In a robot's wrist, a short shaft joins a bevel gear to a spur gear outside the leg of the wrist. Two are used, both alike. All positions are along the shaft from the bevel gear's apex.

- Bevel gear: module 2, 20 teeth, bore 15, from 16 to 37 mm.
- Two ball bearings, 15 x 32 x 9, at 38 to 47 and 83 to 92, with 1 mm shims on their outer sides.
- Spur gear: 54 mm pitch diameter, bore 15, from 93 to 111.
- Each gear has a 5 x 5 x 16 key and a press fit.
- The spur gear goes on when the rest is built in and the far end can't be supported. It takes 9 kN, which must not load the bearings.
- A cover leaves room up to 115 mm.
- 25 N m at peak, 3,830 rpm, reversing. Oil splash.
- 3,000 a year.

All four neighbours have a 15 mm bore, so the shaft is 15 at both ends and 18 between the bearings. The two shoulders of that middle, 36 mm long, set the bearings' distance.

The bevel gear overhangs. Its teeth push with 25 / 0.0172 = 1,450 N, about 25 mm ahead of the first bearing's middle. That gives 36 N m, or 110 MPa in a 15 mm section, and it reverses with every turn. So I take 42CrMo4, turned from drawn bar and ground at both seats.

The shaft runs from 15 to 113 mm, just past either gear, with a keyway near each end. In the spur gear's end is an M6 thread, 12 mm deep. A puller screwed into it draws the gear on and takes the 9 kN within the shaft. Between that thread and the keyway's floor 1.5 mm of metal remains.

CAD program (build123d, mm):

```python
"""Cross shaft, along z. Its bevel gear's end is at z = 0, which lies 15 mm from that gear's apex."""

import math
from functools import cache
from typing import NamedTuple
from build123d import *

X, Y, Z = Vector(1, 0, 0), Vector(0, 1, 0), Vector(0, 0, 1)
ORIGIN = (0, 0, 0)
CUT = Mode.SUBTRACT
PITCH = {3: 0.5, 4: 0.7, 5: 0.8, 6: 1, 8: 1.25, 10: 1.5, 12: 1.75, 16: 2, 20: 2.5, 24: 3}
LEAD_IN = 0.5
SNUG = 0.006


def at(origin, way=Z, key=None):
    """A place whose z points that way; key is where its x (a keyway, a tooth, a plug) points."""
    return Plane(origin, x_dir=key or (Y if abs(way.X) > 0.9 else X - way * way.X), z_dir=way).location


def polar(radius, degrees, centre=(0, 0)):
    return centre[0] + radius * math.cos(math.radians(degrees)), centre[1] + radius * math.sin(math.radians(degrees))


class Holes(NamedTuple):
    places: list  # their mouths, z out of the metal
    d: float
    depth: float
    tapped: bool = False
    through: bool = False
    seat: tuple = ()  # a spot face or counterbore over the mouth: diameter and height
    fine: float = 0  # pitch, if not coarse

    @property
    def pitch(self):
        return self.fine or PITCH[self.d]

    def raised(self, height):
        return [place * Pos(0, 0, height) for place in self.places]


WRIST_KEY = (5, 5, 16, 3)
SPLINE_ANGLE = 25
SPLINE_PLAY = 0.08
BACKLASH = 0.12


class Shaft(NamedTuple):
    steps: list  # diameter and length of each, from z = 0
    keys: list  # z of each key's middle
    bore: float = 0
    key: tuple = WRIST_KEY
    splines: tuple = (None, None)  # on the first and the last step
    cones: list = []  # that lead a seal's lip onto its track: the step, its near or far end (0 or 1), depth and length

    @property
    def length(self):
        return sum(length for _, length in self.steps)

    def diameter(self, z):
        return next(d for k, (d, _) in enumerate(self.steps) if z <= sum(length for _, length in self.steps[:k + 1]))

    def splined_ends(self):
        """Each spline, and the z of its free end."""
        ends = (0, self.steps[0][1], 1), (self.length, self.length - self.steps[-1][1], -1)
        return [(spline, end, shoulder - s * spline.run_out, shoulder) for spline, (end, shoulder, s) in zip(self.splines, ends) if spline]


CROSS_SHAFT = Shaft([(15 + SNUG, 32), (18, 36), (15 + SNUG, 30)], [11, 87])
CROSS_PULLER = Holes([Pos(0, 0, CROSS_SHAFT.length)], 6, 12, True)  # for 9 kN


def outline(corners):
    """A sketch through corners (x, y) or (x, y, radius)."""
    points, turns = [Vector(*corner[:2]) for corner in corners], []
    for k, (here, corner) in enumerate(zip(points, corners)):
        back, ahead = (points[k - 1] - here).normalized(), (points[(k + 1) % len(points)] - here).normalized()
        radius, half = sum(corner[2:]), math.radians(back.get_angle(ahead)) / 2
        reach, rise = radius / math.tan(half), radius / math.sin(half) - radius
        turns.append([here + back * reach, here + (back + ahead).normalized() * rise, here + ahead * reach] if radius else [here])
    edges = []
    for turn, following in zip(turns, turns[1:] + turns[:1]):
        edges += [Edge.make_three_point_arc(*turn)] if len(turn) > 1 else []
        edges.append(Edge.make_line(turn[-1], following[0]))
    sketch = Face(Wire(edges))
    return sketch if sketch.normal_at().Z > 0 else -sketch


def side(y):
    return Plane.XZ.offset(-y)


def slab(sketch, way, start, end, mode=Mode.ADD, rounds=(0, 0), draft=0):
    """Extrudes a sketch in (y, z), (x, z) or (x, y) along X, Y or Z, with a radius round either end."""
    plane = Plane.YZ.offset(start) if way == X else side(start) if way == Y else Plane.XY.offset(start)
    with BuildPart() as block:
        extrude(plane * sketch, end - start, dir=way, taper=draft)
        for k, radius in zip((0, -1), rounds):
            if radius:
                fillet(block.faces().sort_by(Axis(ORIGIN, way))[k].edges(), radius)
    add(block.part, mode=mode)


def turned(corners, place=Pos(), mode=Mode.ADD):
    """Revolves corners (r, z) about the z of that place."""
    add(place * Solid.revolve(Plane.XZ * outline(corners), 360, Axis.Z), mode=mode)


def sleeve(bore, d, start, end):
    return [(bore / 2, start), (d / 2, start), (d / 2, end), (bore / 2, end)]


def drill(*sets):
    cutters = []
    for holes in sets:
        r, depth = holes.d / 2, holes.depth
        mouth = [(0, holes.seat[1]), (holes.seat[0] / 2, holes.seat[1]), (holes.seat[0] / 2, 0), (r, 0)] if holes.seat else [(0, 0.5), (r, 0.5)]
        if holes.through:
            floor = [(r, -depth - 0.5), (0, -depth - 0.5)]
        elif holes.tapped:
            core, deep = round(holes.d - holes.pitch + 0.01, 1) / 2, depth + 2 * holes.pitch
            floor = [(r, -depth), (core, -depth), (core, -deep), (0, -deep - 0.6 * core)]
        else:
            floor = [(r, -depth), (0, -depth - 0.6 * r)]
        cutter = Solid.revolve(Plane.XZ * outline(mouth + floor), 360, Axis.Z)
        cutters += [place * cutter for place in holes.places]
    add(cutters, mode=CUT, clean=False)


def flank(module, teeth, radius, backlash, angle=20):
    """Half the angle that an involute tooth spans at that radius."""
    pitch = module * teeth / 2
    roll = [math.acos(min(1, pitch * math.cos(math.radians(angle)) / r)) for r in (pitch, radius)]
    return math.degrees((math.pi * module / 2 - backlash) / 2 / pitch + math.tan(roll[0]) - roll[0] - math.tan(roll[1]) + roll[1])


def tooth_flanks(module, teeth, backlash, angle, heights):
    radii = [module * (teeth / 2 + h) for h in heights]
    return [[polar(r, k * 360 / teeth + s * flank(module, teeth, r, backlash, angle)) for r in radii[::-s]] for k in range(teeth) for s in (-1, 1)]


@cache
def toothed(module, teeth, backlash=BACKLASH, angle=20, heights=(-1.25, 0, 1)):
    flanks = tooth_flanks(module, teeth, backlash, angle, heights)
    edges = [e for a, b in zip(flanks, flanks[1:] + flanks[:1]) for e in (Edge.make_three_point_arc(*a), Edge.make_line(a[-1], b[0]))]
    return Face(Wire(edges))


def hob_splines(shaft):
    for spline, end, neck, shoulder in shaft.splined_ends():
        turned(sleeve(spline.neck, spline.d + 1, neck, shoulder), mode=CUT)
        teeth = toothed(spline.module, spline.teeth, SPLINE_PLAY, SPLINE_ANGLE, (-1.25, 0, 1.05))
        slab(Face(Wire.make_circle(spline.d), [teeth.outer_wire()]), Z, *sorted((end, neck)), CUT)


def key_outline(key):
    with BuildSketch() as sketch:
        SlotOverall(key[2], key[0])
    return sketch.face()


def key_seat(d, z, key):
    return at((round(d) / 2 - key[3], 0, z), X, Z)


def key_seats(shaft, place=Pos()):
    return [place * key_seat(shaft.diameter(z), z, shaft.key) for z in shaft.keys]


def shaft_profile(shaft):
    """The outside of a stepped shaft, with a lead-in at both ends; a spline's is as deep as its teeth."""
    corners, z = [], 0
    for d, length in shaft.steps:
        corners += [(d / 2, z), (d / 2, z + length)]
        z += length
    near, far = ((spline.d - spline.neck) / 2 if spline else LEAD_IN for spline in shaft.splines)
    lead_ins = {0: (near, near), len(corners) - 1: (far, far)} | {2 * step + end: sizes for step, end, *sizes in shaft.cones}
    for k, (depth, length) in sorted(lead_ins.items(), reverse=True):
        (r, z), sense = corners[k], (-1) ** k
        corners[k:k + 1] = [(r - depth, z), (r, z + sense * length)][::sense]
    return corners


def bore_profile(steps, start=0):
    """A stepped bore, (diameter, length) from start, with a lead-in at both ends."""
    corners, z = [], start
    for d, length in steps:
        corners += [(d / 2, z), (d / 2, z + length)]
        z += length
    first, last = corners[0][0], corners[-1][0]
    return [(first + LEAD_IN, start), (first, start + LEAD_IN), *corners[1:-1], (last, z - LEAD_IN), (last + LEAD_IN, z)]


def mill_keyways(shaft):
    extrude([place * key_outline(shaft.key) for place in key_seats(shaft)], shaft.key[1], mode=CUT)


def plain_shaft(shaft, bore=None):
    """A turned shaft or tube with its splines and keyways."""
    inside = bore_profile(bore or [(shaft.bore, shaft.length)]) if shaft.bore else [(0, 0), (0, shaft.length)]
    with BuildPart() as piece:
        turned(shaft_profile(shaft) + inside[::-1])
        hob_splines(shaft)
        if shaft.keys:
            mill_keyways(shaft)
    return piece.part


with BuildPart() as shaft:
    add(plain_shaft(CROSS_SHAFT))
    drill(CROSS_PULLER)

result = shaft.part
```
